Ten spring-loaded signal contacts must be held on the rim of a robot tool changer, facing fixed contacts in two rows of five at 3 mm pitch, 3.5 and 6.5 mm out from the mounting flat. Each bought probe has a 1.8 mm barrel with a 1.9 mm barb, a 2.2 mm collar 0.5 mm thick, 7 mm of barrel behind the collar and then a cup for soldering; its 2.1 mm plunger head needs 2 mm of room in front of the collar to go right back. The flat carries a tongue 13.9 mm wide and 1.5 mm high, and two M3 screws, 20 mm apart and 4.5 mm from the back, clamp with 220 N each through this piece and a second, identical one stacked on its outer side. Yearly need: 600.

Soldering heat reaches the plastic through the cups, so I choose glass-filled PBT. At 600 a year it is milled from plate, without a mould.

The height follows from the probe: 2 mm for the plunger, 0.5 mm for the collar and 7 mm for the barrel make 9.5 mm. Each hole is therefore stepped, 2.3 mm wide for the first 2.5 mm and 1.8 mm behind. The collar stops on the step, which sets every probe to the same depth, and the barb bites into the narrow part. Between neighbouring wells 0.7 mm of plastic remains.

The inner side has a groove 14 mm wide and 1.6 mm deep for the tongue. The outer side repeats the tongue, so the second block is keyed in the same way. The screw holes are 3.1 mm, close on the screws, to hold the outer block level. Under a 5.5 mm screw head, 220 N presses with about 14 MPa. The block is 25.5 mm wide and 8.5 mm thick.

CAD program (CadQuery, mm):

```python
"""Probe block. Carries ten spring probes; its face is at z = 0."""

import cadquery as cq

EDGE = 0.3  # edge break and lead-in
KEY_W, KEY_H = 14, 1.5  # tongue on the flat and on each block
KEY_PLAY = 0.1
BLOCK_W, BLOCK_T, BLOCK_CORNER = 25.5, 8.5, 0.4
PROBE_BLOCK_H = 9.5
BLOCK_SCREW_X, BLOCK_SCREW_BACK = 10, 4.5  # from the middle, and from the block's back
BLOCK_HOLE_D = 3.1  # close on the screws, which hold the outer block level with the inner one
CONTACT_PITCH, CONTACT_COLUMNS, FIRST_ROW = 3, 5, 3.5
PROBE_WELL_D, PROBE_WELL_DEPTH, PROBE_HOLE_D = 2.3, 2.5, 1.8
CONTACTS = [((k - (CONTACT_COLUMNS - 1) / 2) * CONTACT_PITCH, -FIRST_ROW - row * CONTACT_PITCH) for row in (0, 1) for k in range(CONTACT_COLUMNS)]


def tongue(height):
    """Corners of a tongue's section, from y = 0 outward, with its two chamfers."""
    half, flank = (KEY_W - KEY_PLAY) / 2, KEY_H - EDGE
    top = half - (height - flank)
    return [(-half, 0), (-half, -flank), (-top, -height), (top, -height), (half, -flank), (half, 0)]


def keyed_block(height, screw_z):
    """The block before its probe holes: from y = 0 outward, z = 0 up, with groove, tongue and two screw holes."""
    body = (
        cq.Workplane("XZ", origin=(0, 0, height / 2))
        .rect(BLOCK_W, height)
        .extrude(BLOCK_T)
        .edges("|Y")
        .fillet(BLOCK_CORNER)
    )
    key = cq.Workplane("XY", origin=(0, -BLOCK_T, 0)).polyline(tongue(KEY_H)).close().extrude(height)
    groove = cq.Workplane("XY", origin=(0, -KEY_H - KEY_PLAY, 0)).box(
        KEY_W, KEY_H + KEY_PLAY, height, centered=(True, False, False)
    )
    return (
        body.union(key)
        .cut(groove)
        .copyWorkplane(cq.Workplane("XZ"))
        .pushPoints([(x, screw_z) for x in (-BLOCK_SCREW_X, BLOCK_SCREW_X)])
        .circle(BLOCK_HOLE_D / 2)
        .cutBlind(BLOCK_T)
    )


result = (
    keyed_block(PROBE_BLOCK_H, PROBE_BLOCK_H - BLOCK_SCREW_BACK)
    .copyWorkplane(cq.Workplane("XY"))
    .pushPoints(CONTACTS)
    .circle(PROBE_HOLE_D / 2)
    .cutBlind(PROBE_BLOCK_H)
    .copyWorkplane(cq.Workplane("XY"))
    .pushPoints(CONTACTS)
    .circle(PROBE_WELL_D / 2)
    .cutBlind(PROBE_WELL_DEPTH)
)
```
